This is the fixed part of a woodworking front vise: it hangs under a bench top on four 1/4 inch lag screws, with its front edge hard against a wooden jaw, and it holds the thread for a single-start Tr28 x 5 steel screw and guides two 20 mm steel rods. Measured from the mounting face, the screw's axis is at 37 mm and the rods' axes at 22 mm, with the rods 60 mm to one side of the screw and 110 mm to the other; all three run square to the front edge, enter from the front, and the guides may span 140 mm. The screw pulls forward with 5 kN and each rod can bring 125 N m of bending, in a damp, dusty workshop; a small foundry and machine shop makes 3,000 a year, and low cost counts for more than a replaceable thread.

One powder-coated grey iron sand casting gives the plate, nut and guides. It parts near the mounting face, so lugs and boss draw upward with 1.5° of draft; the mounting face is then machined and the bores are cut.

The nut boss is 50 mm long at its foot. Draft and the coned mouths leave 45.4 mm of thread at the pitch line, or 9.1 turns. At 5 kN the pressure is 2.7 MPa, so I cut the thread in the iron and save a bronze nut.

The carriage is 105 mm long, with a lug for each rod at both ends. Their centres are 79 mm apart, so 125 N m loads each lug with 1.6 kN. The bores are 20.25 mm, with a 5 mm lead-in at each lug's front. The plate is 10 mm thick, which leaves 2 mm under the rods. Two 7.5 mm holes in ears and two inboard take the lag screws.

CAD program (FreeCAD, mm):

```python
"""Carriage, lying on its mounting face (z = 0), so the other way up from how it hangs under the bench."""

import FreeCAD as App
import Part
from FreeCAD import Vector
from math import cos, radians, sin, tan

SCREW_Z, ROD_Z = 37, 22
ROD_XS = (-60, 110)
DRAFT, STOCK = 1.5, 2
ROOT_R = 3
EDGE_R = 1
PITCH = 5
THREAD_ANGLE = 30
PITCH_D = 25.5
NUT_BORE = 23
NUT_ROOT_D = 28.5
THREAD_PLAY = 0.1  # each groove is so much wider than basic, which gives ISO 2903 7H/7e
LEAD_IN = 3.5  # the ends of screw and nut are coned to beyond the thread's root
LEAD_L = LEAD_IN * tan(radians(30))
CARRIAGE_L, BASE_T = 105, 10
LUG_R, LUG_L = 15, 26
GUIDE_D, GUIDE_LEAD, GUIDE_SLOPE = 20.25, 5, 14  # bored to slide on stock bar
NUT_R, NUT_L = 20, 50
EAR_X, EAR_W = -101, 28
FIX_D, FIX_XS, FIX_YS = 7.5, (EAR_X, 64), (EAR_W / 2, CARRIAGE_L - EAR_W / 2)  # for 1/4 inch lag screws
WINDOWS = ((58, 42, 48, 32), (24, 81, 40, 14))  # x, y, length, width


def groove_width(depth):
    """Width of a thread groove so far beyond the pitch line."""
    return PITCH / 2 + THREAD_PLAY - 2 * depth * tan(radians(THREAD_ANGLE / 2))


def thread_groove(mouth_d, floor_d, length):
    """The turns of a trapezoidal groove from z = 0 down to -length."""
    top, floor = groove_width(-abs(mouth_d - PITCH_D) / 2) / 2, groove_width(abs(floor_d - PITCH_D) / 2) / 2
    turns = length // PITCH + 2
    path = Part.Wire(Part.makeLongHelix(PITCH, turns * PITCH, PITCH_D / 2, 0))
    section = Part.makePolygon(
        [
            Vector(mouth_d / 2, 0, -top),
            Vector(floor_d / 2, 0, -floor),
            Vector(floor_d / 2, 0, floor),
            Vector(mouth_d / 2, 0, top),
            Vector(mouth_d / 2, 0, -top),
        ]
    )
    return path.makePipeShell([section], True, True).translated(Vector(0, 0, -(turns - 1) * PITCH))


def lean(z):
    """How far the carriage's drafted walls stand back at height z."""
    return (z + STOCK) * tan(radians(DRAFT))


def foot(z, r):
    """Half the width, at the parting, of a drafted lug whose top has radius r about height z."""
    return r / cos(radians(DRAFT)) + lean(z)


def prism_x(x0, x1, section):
    """A prism from x0 to x1 with a section of (y, z) points."""
    points = [Vector(x0, y, z) for y, z in section]
    return Part.Face(Part.makePolygon(points + points[:1])).extrude(Vector(x1 - x0, 0, 0))


def prism_y(y0, y1, section):
    """A prism from y0 to y1 with a section of (x, z) points."""
    points = [Vector(x, y0, z) for x, z in section]
    return Part.Face(Part.makePolygon(points + points[:1])).extrude(Vector(0, y1 - y0, 0))


def drafted_round(x, y, r, top_r, top, start, angle):
    """A sector of a cone that stands on the parting, from the angle start on."""
    cone = Part.makeCone(r, top_r, top + STOCK, Vector(x, y, -STOCK), Vector(0, 0, 1), angle)
    return cone.rotated(Vector(x, y, 0), Vector(0, 0, 1), start)


def lug(x, z, r, y0, y1):
    """A round-topped lug that stands on the parting, with draft on all sides."""
    dx, dz = r * cos(radians(DRAFT)), r * sin(radians(DRAFT))
    top = z + r + 1
    y = y0 - 1
    sides = Part.makePolygon(
        [
            Vector(x - dx, y, z + dz),
            Vector(x - foot(z, r), y, -STOCK),
            Vector(x + foot(z, r), y, -STOCK),
            Vector(x + dx, y, z + dz),
        ]
    )
    arc = Part.Arc(Vector(x + dx, y, z + dz), Vector(x, y, z + r), Vector(x - dx, y, z + dz)).toShape()
    profile = Part.Face(Part.Wire(sides.Edges + [arc])).extrude(Vector(0, y1 - y0 + 2, 0))
    ends = prism_x(
        x - 2 * r, x + 2 * r, [(y0, -STOCK), (y1, -STOCK), (y1 - lean(top), top), (y0 + lean(top), top)]
    )
    body = profile.common(ends)
    faces = sorted(body.Faces, key=lambda f: f.CenterOfMass.y)
    edges = [e for f in (faces[0], faces[-1]) for e in f.Edges if e.CenterOfMass.z > 0]
    return body.makeFillet(1.5 * EDGE_R, edges)


def mouth(x, y, z, d, width, depth, out=-1):
    """The cone that chamfers a bore at y, open towards out; it runs on 0.5, past a leaning face."""
    return Part.makeCone(
        d / 2,
        d / 2 + width * (depth + 0.5) / depth,
        depth + 0.5,
        Vector(x, y - out * depth, z),
        Vector(0, out, 0),
    )


def bore(x, z, d):
    """A cylinder along y, right through the carriage."""
    return Part.makeCylinder(d / 2, 4 * CARRIAGE_L, Vector(x, 2 * CARRIAGE_L, z), Vector(0, -1, 0))


def inner_edges(body):
    """The edges around the islands and openings in the topmost flat."""
    tops = [
        f
        for f in body.Faces
        if isinstance(f.Surface, Part.Plane)
        and abs(f.Surface.Axis.z) > 0.9999
        and abs(f.CenterOfMass.z - BASE_T) < 0.01
    ]
    return [edge for top in tops for wire in top.Wires if not wire.isSame(top.OuterWire) for edge in wire.Edges]


def carriage_outline():
    """The drafted walls that rise from the parting, as a solid higher than the lugs."""
    left, right = ROD_XS[0] - foot(ROD_Z, LUG_R), ROD_XS[1] + foot(ROD_Z, LUG_R)
    top = SCREW_Z + 2 * NUT_R - STOCK
    back = lean(top)
    outline = prism_x(
        EAR_X, right + 1, [(0, -STOCK), (CARRIAGE_L, -STOCK), (CARRIAGE_L - back, top), (back, top)]
    ).common(
        prism_y(-1, CARRIAGE_L + 1, [(EAR_X - 1, -STOCK), (right, -STOCK), (right - back, top), (EAR_X - 1, top)])
    )

    # the bay between the ears
    x = left - ROOT_R
    y0, y1 = EAR_W + ROOT_R, CARRIAGE_L - EAR_W - ROOT_R
    bay = prism_x(
        EAR_X - 1,
        x,
        [(EAR_W, -STOCK), (CARRIAGE_L - EAR_W, -STOCK), (CARRIAGE_L - EAR_W + back, top), (EAR_W - back, top)],
    ).multiFuse(
        [
            prism_y(y0, y1, [(x, -STOCK), (left, -STOCK), (left + back, top), (x, top)]),
            drafted_round(x, y0, ROOT_R, ROOT_R + back, top, 270, 90),
            drafted_round(x, y1, ROOT_R, ROOT_R + back, top, 0, 90),
        ]
    )
    ears = [drafted_round(EAR_X, y, EAR_W / 2, EAR_W / 2 - back, top, 90, 180) for y in FIX_YS]
    return outline.cut(bay).multiFuse(ears).removeSplitter()


def window_opening(x, y, length, width):
    """A window with round corners that widens upwards from the parting."""
    top = 2 * BASE_T - STOCK
    out = lean(top)
    dx, dy = length / 2, width / 2
    cx, cy = dx - ROOT_R, dy - ROOT_R
    corners = [
        drafted_round(x + i * cx, y + j * cy, ROOT_R, ROOT_R + out, top, start, 90)
        for i, j, start in ((1, 1, 0), (-1, 1, 90), (-1, -1, 180), (1, -1, 270))
    ]
    return prism_x(
        x - cx, x + cx, [(y - dy, -STOCK), (y + dy, -STOCK), (y + dy + out, top), (y - dy - out, top)]
    ).multiFuse(
        [prism_y(y - cy, y + cy, [(x - dx, -STOCK), (x + dx, -STOCK), (x + dx + out, top), (x - dx - out, top)])]
        + corners
    )


def carriage_casting():
    """The carriage as cast, with stock on its mounting face."""
    front, rear = -LUG_L, CARRIAGE_L + LUG_L  # the outline trims the lugs flush
    casting = Part.makeBox(
        3 * CARRIAGE_L, 2 * CARRIAGE_L, BASE_T + STOCK, Vector(-1.5 * CARRIAGE_L, -CARRIAGE_L / 2, -STOCK)
    )
    lugs = []
    for x in ROD_XS:
        lugs.append(lug(x, ROD_Z, LUG_R, front, LUG_L))
        lugs.append(lug(x, ROD_Z, LUG_R, CARRIAGE_L - LUG_L, rear))
    lugs.append(lug(0, SCREW_Z, NUT_R, front, NUT_L))
    casting = casting.multiFuse(lugs).removeSplitter()
    casting = casting.makeFillet(ROOT_R, inner_edges(casting))

    casting = casting.common(carriage_outline()).removeSplitter()

    # the upper edges of the walls that rise from the parting
    rim = [
        edge
        for face in casting.Faces
        if face.BoundBox.ZMin < 0
        for edge in face.Edges
        if abs(edge.CenterOfMass.z - BASE_T) < 0.1
    ]
    casting = casting.makeFillet(EDGE_R, rim)

    for x, y, length, width in WINDOWS:
        casting = casting.cut(window_opening(x, y, length, width))
    return casting.makeFillet(EDGE_R, inner_edges(casting))


carriage = carriage_casting().cut(
    Part.makeBox(
        4 * CARRIAGE_L, 4 * CARRIAGE_L, 2 * STOCK, Vector(-2 * CARRIAGE_L, -2 * CARRIAGE_L, -2 * STOCK)
    )
)
for x in FIX_XS:
    for y in FIX_YS:
        carriage = carriage.cut(Part.makeCylinder(FIX_D / 2, 4 * BASE_T, Vector(x, y, -2 * BASE_T)))

for x in ROD_XS:
    carriage = carriage.cut(bore(x, ROD_Z, GUIDE_D))
    for y in (0, CARRIAGE_L - LUG_L):
        carriage = carriage.cut(
            mouth(x, y + lean(ROD_Z), ROD_Z, GUIDE_D, GUIDE_LEAD * tan(radians(GUIDE_SLOPE)), GUIDE_LEAD)
        )

carriage = carriage.cut(mouth(0, lean(SCREW_Z), SCREW_Z, NUT_BORE, LEAD_IN, LEAD_L))
carriage = carriage.cut(mouth(0, NUT_L - lean(SCREW_Z), SCREW_Z, NUT_BORE, LEAD_IN, LEAD_L, out=1))
carriage = carriage.cut(bore(0, SCREW_Z, NUT_BORE))
groove = thread_groove(NUT_BORE - 1, NUT_ROOT_D, NUT_L)  # cut in the iron
carriage = carriage.cut(groove.rotated(Vector(0, 0, 0), Vector(1, 0, 0), 90).translated(Vector(0, 0, SCREW_Z)))

result = carriage
Part.show(result)
```
